Inside a wrapper's mast a trolley carries the film carriage. Design its main plate, which stands upright across the mast; 300 a year.

Datum: the plate's middle and the lower main rollers' axis; heights in mm. The mast is 174 wide inside, its track 52 deep.
- Main rollers, 50 across, 14 wide, on M8 x 25 screws, axes sideways at 0 and 239; inner sides 67 from the middle. The lower pair stands 0.75 forward of the plate's middle, the upper pair 0.75 back.
- Side rollers, 50 across, on M8 screws through the plate at 54 and 185, 61.5 from the middle, adjustable by 1.5 either way.
- Rubber buffers, 20 high, M6 studs, 35 from the middle; outer faces at -48 and 287.
- Cable grommet for a 20 mm hole at 246.

Carriage arms are welded on behind, chain anchor and catch in front. Load: 795 N, 316 behind the chain.

The main rollers' axes run sideways, so the simplest seat for them is the plate's own edge. That sets the thickness. An M8 thread 0.75 off the middle of a 15 mm plate still has 2.75 mm of metal on its thin side. Strength asks for less: each main roller carries 795 x 316/239/2 = 526 N.

The plate is 295 high, from buffer to buffer. At its ends it is 132 wide, which leaves room for the main rollers beside it. Between them it widens to 152, so that the side rollers' holes keep 9 mm to the edge. Those holes are 11 for an M8 screw, which gives the 1.5 mm of setting.

S235 welds well to the arms and the anchor. The outline and the through holes are laser-cut. The edge threads for rollers and buffers are drilled in a jig after welding, so that all four main rollers stay in line. Zinc plating follows.

The model, in build123d:

```python
"""Trolley plate. x forward, y to the left, z up, from the whole machine's origin: the plate's middle is at x = -106, y = 0, and the lower main rollers' axis, the brief's height 0, at z = 198."""

import functools
from build123d import *

X, Y, Z = Vector(1, 0, 0), Vector(0, 1, 0), Vector(0, 0, 1)
SIDES = (1, -1)  # left, right
PITCH = {3: 0.5, 4: 0.7, 5: 0.8, 6: 1, 8: 1.25, 10: 1.5, 12: 1.75, 16: 2}
FLOOR_Z, FLOOR_T = 60, 10
REAR_X = -135
FLOOR_TOP = FLOOR_Z + FLOOR_T
CABLE_HOLE = 20
MAST_Y = 90
MAST_T = 3
MAST_TOP = 2070
MAST_CAP_T = 8
TRACK_X = -80
LIFT, DROP = 1577, 80  # up and down; at the bottom the film laps a 144 pallet by 50
TROLLEY_X, TROLLEY_T, TROLLEY_Y, TROLLEY_END_Y = (REAR_X + MAST_T + TRACK_X) / 2, 15, 76, 66
BUFFER_H = 20
TROLLEY_ZS = (FLOOR_TOP + BUFFER_H + DROP, MAST_TOP - MAST_CAP_T - BUFFER_H - LIFT)
ROLLER_D = 50
MAIN_ROLLER_ZS, ROLLER_OFFSET = (198, 437), 0.75  # the carriage's weight holds the lower pair forward and the upper pair back, in a track 2 wider
SIDE_ROLLER_ZS, SIDE_ROLLER_Y, SIDE_ROLLER_HOLE = (252, 383), MAST_Y - MAST_T - ROLLER_D / 2 - 0.5, 11  # each is set to the welded mast, by 1.5 either way
TROLLEY_CABLE_Z = 444


def at(point, axis=Z, x_dir=None):
    """A place whose z axis points along axis."""
    return Plane(point, x_dir=x_dir or (Y if abs(Vector(axis).X) > 0.9 else X), z_dir=axis).location


def outline(points, plane=Plane.XY, radius=0):
    """A polygon; a third number at a corner is its own radius."""
    with BuildSketch() as sketch:
        with BuildLine():
            Polyline([p[:2] for p in points], close=True)
        make_face()
        for p in points:
            if r := p[2] if len(p) > 2 else radius:
                fillet(sketch.vertices().sort_by_distance((*p[:2], 0))[0], r)
    face = sketch.face()
    return plane * (face if face.normal_at().Z > 0 else -face)


def tap_depths(d, depth):
    """A blind thread's tap drill, and how deep its full diameter goes."""
    return round(d - PITCH[d] + 0.04, 1), depth + 3 * PITCH[d]


@functools.cache
def blind_thread(d, depth):
    """A tapped blind hole, from z = 0 downward."""
    core, deep = tap_depths(d, depth)
    with BuildPart() as hole:
        revolve(outline([(0, 0), (d / 2, 0), (d / 2, -depth), (core / 2, -depth), (core / 2, -deep), (0, -deep - 0.3 * core)], Plane.XZ), Axis.Z)
    return hole.part


MAIN_ROLLERS = [at((TROLLEY_X + way * ROLLER_OFFSET, s * TROLLEY_END_Y, z), Y * s) for z, way in zip(MAIN_ROLLER_ZS, SIDES) for s in SIDES]
SIDE_ROLLERS = [at((TROLLEY_X + TROLLEY_T / 2, s * SIDE_ROLLER_Y, z), X) for z in SIDE_ROLLER_ZS for s in SIDES]
BUFFERS = [at((TROLLEY_X, s * 35, z), Z * way) for z, way in zip(TROLLEY_ZS, (-1, 1)) for s in SIDES]
STUD_THREAD = (8, 16)
BUFFER_THREAD = (6, 13)

low, high = SIDE_ROLLER_ZS[0] - 25, SIDE_ROLLER_ZS[1] + 25
half = [(TROLLEY_END_Y, TROLLEY_ZS[0]), (TROLLEY_END_Y, low), (TROLLEY_Y, low), (TROLLEY_Y, high), (TROLLEY_END_Y, high), (TROLLEY_END_Y, TROLLEY_ZS[1])]
stud, buffer = blind_thread(*STUD_THREAD), blind_thread(*BUFFER_THREAD)
with BuildPart() as plate:
    extrude(outline(half + [(-y, z) for y, z in half[::-1]], Plane.YZ.offset(TROLLEY_X), 4), TROLLEY_T / 2, both=True)
    with Locations(MAIN_ROLLERS):
        add(stud, mode=Mode.SUBTRACT)
    with Locations(BUFFERS):
        add(buffer, mode=Mode.SUBTRACT)
    for d, places in ((SIDE_ROLLER_HOLE, SIDE_ROLLERS), (CABLE_HOLE, [at((TROLLEY_X, 0, TROLLEY_CABLE_Z), X)])):
        with Locations(places):
            Hole(d / 2)

result = plate.part
```
